The lift tower of a rotary evaporator is split lengthwise; this is its left half, 800 a year. Datum: tower axis (0, 0), foot z 0, front towards −y.

- Base: M5 bolts from below at x −37 and −15, y ±36.
- Cap: sits at z 354, M4 screws at (−37, ±36).
- Guide rail: seat at x −12, M4 screws at y 0, z 92, 211 and 330, reaching 6 mm past the seat.
- Lift carriage: its guides sweep x above −6.75, y within ±34. Its 4 mm plate leaves through the front, left face at x 15.25.
- Right half: begins at x 14.6; the tower is 86 mm deep.
- Hoses: three of 9 mm run the full height, apart from the lift. Their end elbows, 17 mm wide, are lowered through.

The carriage brings 60 N acting at y −169. The outside is wiped with ethanol.

Hoses, rail and end screws all want the same section over 354 mm, so this half is a 6063-T6 extrusion, sawn and drilled.

Its left side is a closed channel, 23 mm wide and 62 mm deep between the corners. That passes the 17 mm elbows and keeps the hoses away from the moving carriage.

The web between channel and lift is 6 mm thick. The rail's screws get 6 mm of thread and end level with the channel's wall, so no tip can chafe a hose.

Solid metal at the corners takes the end threads directly, 14 mm deep for the M5 bolts. The head's moment, 60 × 169 = 10,100 N mm, over 72 mm and two rear bolts puts 70 N on each.

Front and back continue as 3.5 mm flanges to x 14.5; the front one leaves 0.75 mm beside the carriage plate. Both carry shallow grooves, 1.2 mm deep.

CAD program (build123d, mm):

```python
"""Tower duct."""

from build123d import *

PLINTH_TOP = 68
TOWER_X = 44
TOWER_HALF = 43
TOWER_TOP = 464
CAP_H = 42
TOWER_L = TOWER_TOP - CAP_H - PLINTH_TOP
GROOVE_W, GROOVE_DEPTH, GROOVE_PITCH = 5.5, 1.2, 11.5
GROOVES = [k * GROOVE_PITCH for k in (-1.5, -0.5, 0.5, 1.5)]
SLOT_X = GROOVES[-1] - GROOVE_W / 2
PORT_X, PORT_Y, RAIL_WALL = 37, 36, -12
DUCT_PORTS = [(x, y) for x in (-PORT_X, RAIL_WALL - 3) for y in (-PORT_Y, PORT_Y)]
RAIL_Z = 140
RAIL_HOLES = (20, 139, 258)
X = Vector(1, 0, 0)
Z = Vector(0, 0, 1)
SUBTRACT = Mode.SUBTRACT
PITCH = {3: 0.5, 4: 0.7, 5: 0.8, 6: 1, 12: 1.5}  # M12 is the fine thread of glands and plugs


def outline(points):
    """A face through (x, y), rounded corners (x, y, radius) and arcs (x, y, x between, y between)."""
    with BuildSketch() as sketch:
        with BuildLine():
            for a, b in zip(points[-1:] + points, points):
                ThreePointArc(a[:2], b[2:], b[:2]) if len(b) == 4 else Line(a[:2], b[:2])
        make_face()
        for x, y, radius in (p for p in points if len(p) == 3):
            fillet(sketch.vertices().sort_by_distance((x, y, 0))[0], radius)
    return sketch.sketch


def spun(profile):
    """A closed profile of (r, z), revolved about z."""
    with BuildPart() as part:
        revolve(Plane.XZ * outline(profile), Axis.Z)
    return part.part


def filled(profile):
    """An open profile, closed to the axis and revolved."""
    return spun([(0, profile[0][1])] * (profile[0][0] > 0) + profile + [(0, profile[-1][1])] * (profile[-1][0] > 0))


def facing(at, way):
    return Plane(tuple(at), z_dir=tuple(way)).location


def hole(at, along, d, depth, **more):
    return {"at": tuple(at), "along": tuple(along), "d": d, "depth": depth, **more}


def tapped(at, along, m, depth):
    return hole(at, along, m - PITCH[m], depth + 3 * PITCH[m], tap=m, tap_depth=depth)


def drill(holes):
    for h in holes:
        r, sunk = h.get("ream", h["d"]) / 2, h.get("countersink", 0) / 2
        mouth = [(r, -1)]
        if "tap" in h:
            mouth = [(h["tap"] / 2, -1), (h["tap"] / 2, h["tap_depth"]), (r, h["tap_depth"])]
        if sunk:
            mouth = [(sunk, -1), (sunk, 0), (r, sunk - r)]
        add(facing(h["at"], h["along"]) * filled(mouth + [(r, h["depth"]), (0, h["depth"] + 0.6 * r)]), mode=SUBTRACT)


def ribbed(grooves):
    """The grooves of the tower's front, from left to right."""
    y, floor, half = -TOWER_HALF, GROOVE_DEPTH - TOWER_HALF, GROOVE_W / 2
    return [p for x in grooves for p in ((x - half, y), (x - half, floor), (x + half, floor), (x + half, y))]


def mirrored(half):
    """The whole outline from its front half."""
    return half + [(x, -y, *r) for x, y, *r in reversed(half)]


INSIDE = 3.5 - TOWER_HALF
DUCT = mirrored([(-TOWER_X, -TOWER_HALF, 4), *ribbed(GROOVES[:3]), (SLOT_X, -TOWER_HALF), (SLOT_X, INSIDE), (-10, INSIDE, 1), (-10, -32, 2), (RAIL_WALL, -30, 1)])
DUCT_VOID = mirrored([(-41, -31, 1), (-32, -31, 4), (-32, INSIDE, 1), (-20, INSIDE, 1), (-20, -32, 2), (RAIL_WALL - 6, -30, 1)])
DUCT_HOLES = [*(tapped((x, y, 0), Z, 5, 14) for x, y in DUCT_PORTS), *(tapped((x, y, TOWER_L), -Z, 4, 11) for x, y in DUCT_PORTS[:2]),
              *(tapped((RAIL_WALL, 0, RAIL_Z - PLINTH_TOP + z), -X, 4, 8) for z in RAIL_HOLES)]

with BuildPart() as part:
    with BuildSketch():
        add(outline(DUCT))
        add(outline(DUCT_VOID), mode=SUBTRACT)
    extrude(amount=TOWER_L)
    drill(DUCT_HOLES)

result = part.part
```
